Inside the forearm of a heavy robot, a 25-tooth pinion of module 3, 40 mm wide, drives the wrist's pitch axis through this wheel, 145.5 mm from pinion centre to wheel centre. The wheel sits on a hollow Ø60 shaft, whose Ø36 bore opens to Ø47 under the wheel's last 4 mm, between a shoulder and a retaining ring 36 mm apart, and passes 138 N m steadily and twice that at peak, and turns at up to about 1,000 rpm in grease. The wrist is pushed on endways with the wheel already on its shaft, so the teeth must find their mesh blind; the works makes 30 a year and has no gear grinder.

The centre distance fixes the wheel at 2 × 145.5 / 3 − 25 = 72 teeth. It is a plain disc 36 mm wide, which fills the space between shoulder and ring, and the wider pinion covers it.

It is turned and hobbed from 16MnCr5, then case-hardened. Nothing can correct the flanks afterwards, so they are hobbed to final size with 0.15 mm taken off the tooth thickness for play. Only the bore is ground.

The shaft's wall is 12 mm, and 6.5 under the wheel's last 4 mm. The usual 18 mm key for Ø60 would cut 7 mm into it. Two 10 mm keys on opposite sides cut 5 mm, and at 138 N m each sees about 35 MPa on its flank. The wheel therefore has two keyways, 3.3 mm deep. Both ends of the teeth have 1 mm chamfers on their tips, to lead them into mesh.

The model, in CadQuery:

```python
"""Pitch gear."""

import math
import cadquery as cq

LEAD = 1  # lead-in chamfer of bores, spigots and shafts
BACKLASH = 0.05  # of the module, off each gear's teeth; with no gear grinder, they are hobbed to size before hardening

MODULE, COUNT, WIDTH = 3, 72, 36
BORE = 60
KEY_WIDTH, HUB_DEPTH = 10, 3.3  # two shallow keys, opposite each other, for narrow gears on hollow shafts


def polar(radius, angle):
    return radius * math.cos(math.radians(angle)), radius * math.sin(math.radians(angle))


def gear_outline(module, count):
    """The toothed outline, with involute flanks of 20 degrees; a tooth points to +x."""
    pitch = module * count / 2
    base, root, tip = pitch * math.cos(math.radians(20)), pitch - 1.25 * module, pitch + module

    def half_gap(r):
        rolled, at_pitch = math.acos(base / r), math.radians(20)
        return math.degrees((math.pi / 2 + BACKLASH) / count + math.tan(rolled) - rolled - math.tan(at_pitch) + at_pitch)

    radii = [root + (tip - root) * f for f in (0, 0.1, 0.35, 0.65, 1)]
    wheel = cq.Workplane("XY").moveTo(*polar(tip, 180 / count - half_gap(tip)))
    for k in range(count):
        middle = 360 * (k + 0.5) / count
        before = [polar(r, middle - half_gap(r)) for r in reversed(radii)]
        after = [polar(r, middle + half_gap(r)) for r in radii]
        wheel = (
            wheel.spline(before[1:], includeCurrent=True)
            .threePointArc(polar(root, middle), after[0])
            .spline(after[1:], includeCurrent=True)
            .threePointArc(polar(tip, middle + 180 / count), polar(tip, middle + 360 / count - half_gap(tip)))
        )
    return wheel.close()


def lathed(*profile):
    """Revolves the profile of (radius, z) about the z axis."""
    return cq.Workplane("XZ").polyline(profile).close().revolve(360, (0, 0, 0), (0, 1, 0))


def make_pitch_gear():
    tip, r = MODULE * (COUNT + 2) / 2, BORE / 2

    # Gears that slide into mesh have their tips chamfered
    envelope = lathed(
        (0, -1),
        (tip - LEAD - 1, -1),
        (tip + 1, LEAD + 1),
        (tip + 1, WIDTH - LEAD - 1),
        (tip - LEAD - 1, WIDTH + 1),
        (0, WIDTH + 1),
    )
    wheel = gear_outline(MODULE, COUNT).extrude(WIDTH).intersect(envelope)

    bore = lathed((0, 0), (r + LEAD, 0), (r, LEAD), (r, WIDTH - LEAD), (r + LEAD, WIDTH), (0, WIDTH))
    keyway = cq.Workplane("XY").rect(2 * (r + HUB_DEPTH), KEY_WIDTH).extrude(WIDTH)
    return wheel.cut(bore).cut(keyway)


result = make_pitch_gear()
```
